Sleeve-like strain relief where a 3 mm fibre cord leaves its plug; technicians also push the plug in by it.

- Datum: the rear face of the plug's collar (8 mm round, cut to 6.8 high), lengths rearward.
- Post 5 mm across from 0 to 0.8, then a bead of 5.9 to 1.6.
- Crimped metal ring: 5.75 outside to 6.6, coning to 3.4 by 8.3, ending at 11.6.
- From there on, only the cord.
- The part is threaded on the cord first and pushed home last, by hand, without glue. It must then stay on.
- The cord may be pulled sideways with 30 N, and its fibres should not bend tighter than 30 mm radius.
- It may end no further back than 42 mm.
- 500,000 a year, indoors, -10 to 60 °C.

Something that snaps over a bead by hand and bends with a cord is an elastomer: TPE, moulded on a core that draws out at the wide end.

A lip of 5.1 mm bore and 0.7 mm length drops into the 0.8 mm gap in front of the bead, with a 0.4 mm step to hold it. Behind, the bore narrows to 5.45 mm, stretched up to 0.3 mm over the ring, and then tapers to 3.05 mm round the cord.

The outside falls from 7.4 to 3.9 mm over 33.3 mm, so stiffness fades toward the free cord. Seven pairs of slots start at 13.8 mm, past the ring. Each pair is a quarter turn from the last, so the boot bends in any direction.

The slots are 0.5 to 1 mm wide. The 1 mm ones close at about 14 mm radius, which only stops a kink. The boot as drawn does not hold 30 mm. At the slots 19.5 mm back, 30 N on the boot's end has a lever of 13.8 mm and bends two webs, 1.8 mm wide and 1.3 mm thick, with 414 N·mm. That is about 300 MPa, and a TPE tears at some tens. So the slots close, and the cord bends to about 14 mm, less than half the radius it needs.

A longer boot is no cure: a quarter turn at 30 mm takes 47 mm of cord, and the 42 mm limit leaves 30 mm behind the ring. Nor is a rigid guide clipped on the boot. A quarter turn at 30 mm that starts at the ring's end, 11.6 mm back, ends at 41.6 mm, and 30 N there bends the root of the post with 1248 N·mm. The plug is laid out for 33 N at the post's end, 6.1 mm back, which is 201 N·mm. In a post 5 mm outside and 3.2 mm inside, 1248 N·mm makes 122 MPa, at a sharp corner. Its glass-filled PBT breaks at about 130 MPa at room temperature, and at less at 60 °C. Anything that the plug carries has this lever, so no boot can meet the 30 mm at 30 N.

The need is therefore open, and the choice is the lead engineer's:

- A guide fixed to the panel, not to the plug: an open quarter-round trough, turned to the side where the cords leave, in which boot and cord lie at 30 mm radius to the cord's middle, from 11.6 to 41.6 mm. It takes the side pull, and the plug feels only a straight pull of 30 N at most, where it is laid out for 50 N.
- The same guide clipped on the boot, with a side pull of no more than 4.8 N, which brings the post to its 201 N·mm.

The first keeps the need whole and is the better one. Boot and guide together still need a test at 30 N. The model below is of the boot alone, which misses the 30 mm until this is settled. Alone, it also overloads the post at 30 N: a quarter turn at 14 mm that starts at the first slots, 13.8 mm back, ends at 27.8 mm. That bends the post's root with 834 N·mm, four times its 201 N·mm, and makes 82 MPa.

The model, in FreeCAD:

```python
"""Boot."""

import FreeCAD as App
import Part
from FreeCAD import Vector

POST_D = 5
BEAD_X, BEAD_END, BEAD_D = 0.8, 1.6, 5.9  # on the post: holds the boot's lip and stops the crimp ring
RING_T = 0.35
RING_L = 10
RING_BARREL = 4.9
CORD_D = 3
RING_BORE = POST_D + 0.05
BOOT_L = 33.3
LIP_D, LIP_L, BOOT_GRIP = 5.1, 0.7, 0.3  # the lip lies between collar and bead
BOOT_OUTLINE = [(0, 7.4), (7, 7.2), (14, 6.8), (20, 5.8), (26, 4.7), (BOOT_L, 3.9)]
SLOT_X, SLOT_PITCH = 13.8, 2.85
SLOTS = [(0.5, 1.8), (0.6, 2.8), (1, 1.8), (1, 2.8), (1, 2), (1, 2.4), (1, 2)]  # (width, web left between the pair)


def turned(outside):
    """A body of revolution about X, from (x, diameter) corners listed front to rear."""
    points = [Vector(outside[0][0], 0, 0)] + [Vector(x, d / 2, 0) for x, d in outside] + [Vector(outside[-1][0], 0, 0)]
    profile = Part.Face(Part.makePolygon(points + points[:1]))
    return profile.revolve(Vector(0, 0, 0), Vector(1, 0, 0), 360)


def boot_bore():
    """A lip that snaps over the post's bead, a seat that is stretched on the crimp ring, then a taper to the cord."""
    seat = RING_BORE + 2 * RING_T - BOOT_GRIP
    return turned([(0, LIP_D), (LIP_L, LIP_D), (BEAD_X, BEAD_D - 0.2), (BEAD_END, BEAD_D - 0.2), (BEAD_END + RING_BARREL + 0.5, seat),
                   (BEAD_END + RING_L + 1, CORD_D + 0.5), (BOOT_L, CORD_D + 0.05)])


def slot_prism(x, width, web):
    """A slot 4 long, cut along Z, that starts half a web from the axis on the +Y side."""
    r = width / 2
    near, far = web / 2 + r, web / 2 + 4 - r
    a, b = Vector(x - r, near, -4), Vector(x + r, near, -4)
    c, d = Vector(x + r, far, -4), Vector(x - r, far, -4)
    outline = [
        Part.Arc(a, Vector(x, near - r, -4), b),
        Part.LineSegment(b, c),
        Part.Arc(c, Vector(x, far + r, -4), d),
        Part.LineSegment(d, a),
    ]
    return Part.Face(Part.Wire([g.toShape() for g in outline])).extrude(Vector(0, 0, 8))


skin = [Vector(x, d / 2, 0) for x, d in BOOT_OUTLINE]
curve = Part.BSplineCurve()
curve.interpolate(skin)
sides = Part.makePolygon([skin[-1], Vector(BOOT_L, 0, 0), Vector(0, 0, 0), skin[0]])
profile = Part.Face(Part.Wire([curve.toShape()] + sides.Edges))
boot = profile.revolve(Vector(0, 0, 0), Vector(1, 0, 0), 360)

front = min(boot.Faces, key=lambda f: f.CenterOfMass.x)
boot = boot.makeFillet(0.3, front.Edges)
boot = boot.cut(boot_bore())

for row, (width, web) in enumerate(SLOTS):  # pairs of slots, each a quarter turn from the last
    slot = slot_prism(SLOT_X + row * SLOT_PITCH, width, web)
    turn = 0 if row % 2 else 90
    for angle in (turn, turn + 180):
        boot = boot.cut(slot.rotated(Vector(0, 0, 0), Vector(1, 0, 0), angle))

result = boot
Part.show(result)
```
